Inside the tail boom of an unmanned aeroplane, a cross-frame must take the landing load of the skid below and pass it on. At x 1309 the boom's inside is 111 mm to each side at the seam (z 0) and 115.8 mm deep, with a full, rounded belly. A 4 mm floor, 120 mm wide, has its underside at z -42 and a 56 mm hole in its middle, centred at x 1310; beside the hole it can be slotted to suit you. The skid presses up on the belly with 2 kN over the middle 50 mm. A long screwdriver must pass fore and aft at y ±58, z -76, with 16 mm clear. Water running along the bottom of the belly has to get through to a drain. We build 20 aircraft a year, with one frame in each.

This is a flat web loaded in its own plane, so 6 mm birch plywood, laser-cut and varnished against bilge water, does it.

The frame fills the belly from its bottom up to the floor. Its curved edge is bonded to the shell, which takes the load up the sides. Beside the floor's hole, the frame's top edge bears on the floor's underside, which takes the rest. Two tabs, 16 mm wide at y ±43, enter the floor and keep that edge in place.

A window of 60 x 28 mm at z -70 saves weight where the web does least. Below it, above the drain notch, 26.9 mm of web remain. With 2 kN spread over 50 mm of that 60 mm span, the bending moment is 17.5 N m and the stress 24 MPa, without counting help from the shell.

Two 16 mm holes let the screwdriver through. A half-round notch of 5 mm radius at the lowest point lets water pass.

The model, in build123d:

```python
"""Skid frame. Spreads the skid's load into the belly's sides and the floor.

Its front face is drawn at x = 0 and stands at x 1309 in the boom; y and z are the boom's.
"""

import math
from bisect import bisect
from build123d import *

GLUE = 0.12  # bond line
LIGHT_PLY = 4
PLY = 6
LEFT, RIGHT = -1, 1
SIDES = (LEFT, RIGHT)
FUSELAGE = [
    (230, 64, 124, 58, 108),
    (330, 65, 126, 58, 113),
    (450, 65, 127, 58, 115),
    (900, 65, 127, 58, 115),
    (1215, 64, 119, 58, 115),
    (1290, 62, 114, 58, 118),
    (1390, 57, 105, 58, 103),
    (1490, 53, 94, 58, 75),
    (1620, 50, 78, 58, 48),
    (1706, 48, 67, 58, 34),
    (1782, 32, 55, 50, 20),
]
TOP = 58
HALF_WIDTH = 127
FULLNESS = 2.6  # of the belly's section; 2 is an ellipse
WALL = 1.3
DRAFT = 3
DRAIN_D = 5
SKID_FRAME_X = 1309
JOINT_BOLT = (58, -76)
DRIVER_WAY = 16
SKID_TAB_Y, SKID_TAB = 43, 16
FLOOR_Z = -38


def sin(angle):
    return math.sin(math.radians(angle))


def cos(angle):
    return math.cos(math.radians(angle))


def tan(angle):
    return math.tan(math.radians(angle))


def across(points):
    return [(side * y, z) for y, z in points for side in SIDES]


AFT = (1, 0, 0)


def station(x):
    """Flat, half width, top and depth at x, on smooth curves through the rows that never overshoot them."""
    rates = [[(v - u) / (b[0] - a[0]) for u, v in zip(a[1:], b[1:])] for a, b in zip(FUSELAGE, FUSELAGE[1:])]
    slopes = [rates[0], *([2 * p * q / (p + q) if p * q > 0 else 0 for p, q in zip(a, b)] for a, b in zip(rates, rates[1:])), rates[-1]]
    k = min(max(bisect([row[0] for row in FUSELAGE], x) - 1, 0), len(rates) - 1)
    h = FUSELAGE[k + 1][0] - FUSELAGE[k][0]
    t = (x - FUSELAGE[k][0]) / h
    return [(1 + 2 * t) * (1 - t) ** 2 * a + t * (1 - t) ** 2 * h * p + t * t * (3 - 2 * t) * b + t * t * (t - 1) * h * q
            for a, b, p, q in zip(FUSELAGE[k][1:], FUSELAGE[k + 1][1:], slopes[k], slopes[k + 1])]


def arch(x, sizes, way, inset=0.0, rim=0.0):
    """The upper (way 1) or lower (-1) outline at x, from the left seam to the right one."""
    flat, half, top, depth = sizes
    half, top, depth = half - inset, top - inset, depth - inset
    if way < 0:
        radius = lambda a: (abs(cos(a)) ** FULLNESS + abs(sin(a)) ** FULLNESS) ** (-1 / FULLNESS)
        shares = [(radius(a) * cos(a), radius(a) * sin(a)) for a in range(0, 181, 10)]
        points = [(x, -u * (half - v * depth * tan(DRAFT)), -rim - v * (depth - rim)) for u, v in shares]
        return [Edge.make_spline(points, parameters=list(range(len(points))))]
    shoulder = [(flat + (half - flat) * cos(a), rim + (top - rim) * sin(a)) for a in range(0, 91, 10)]
    left, right = [(x, -y, z) for y, z in shoulder], [(x, y, z) for y, z in shoulder[::-1]]
    return [Edge.make_spline(left, parameters=list(range(10))), Edge.make_line(left[-1], right[0]), Edge.make_spline(right, parameters=list(range(10)))]


def ring(x, sizes, inset):
    """The whole outline at x."""
    return Wire([*arch(x, sizes, 1, inset), *arch(x, sizes, -1, inset)])


def frame_face(start, end, inset=0.0):
    """What fits the shells between start and end, drawn at x = 0."""
    return Face(ring(0, [min(a, b) for a, b in zip(station(start), station(end))], WALL + GLUE + inset))


def window(y, z, width, high, radius):
    with BuildSketch(Plane.YZ) as hole:
        with Locations((y, z)):
            RectangleRounded(width, high, radius)
    return hole.sketch


def rounds(points, d, plane=Plane.YZ):
    with BuildSketch(plane) as holes:
        with Locations(*points):
            Circle(d / 2)
    return holes.sketch


def plate(face, thickness, way, *cutouts):
    """A sheet of that outline, less its cut-outs."""
    with BuildPart() as sheet:
        extrude(face, thickness, dir=way)
        for cutout in cutouts:
            extrude(cutout, thickness, dir=way, mode=Mode.SUBTRACT)
    return sheet.part


ends = (SKID_FRAME_X, SKID_FRAME_X + PLY)
with BuildPart() as frame:
    add(plate(frame_face(*ends), PLY, AFT, window(0, FLOOR_Z - LIGHT_PLY + TOP, 3 * HALF_WIDTH, 2 * TOP, 1), rounds(across([JOINT_BOLT]), DRIVER_WAY), window(0, -70, 60, 28, 12),
              rounds([(0, WALL - station(SKID_FRAME_X)[3])], 2 * DRAIN_D)))
    with Locations(*((PLY / 2, y, z) for y, z in across([(SKID_TAB_Y, FLOOR_Z - LIGHT_PLY / 2)]))):
        Box(PLY, SKID_TAB, LIGHT_PLY)

result = frame.part
```
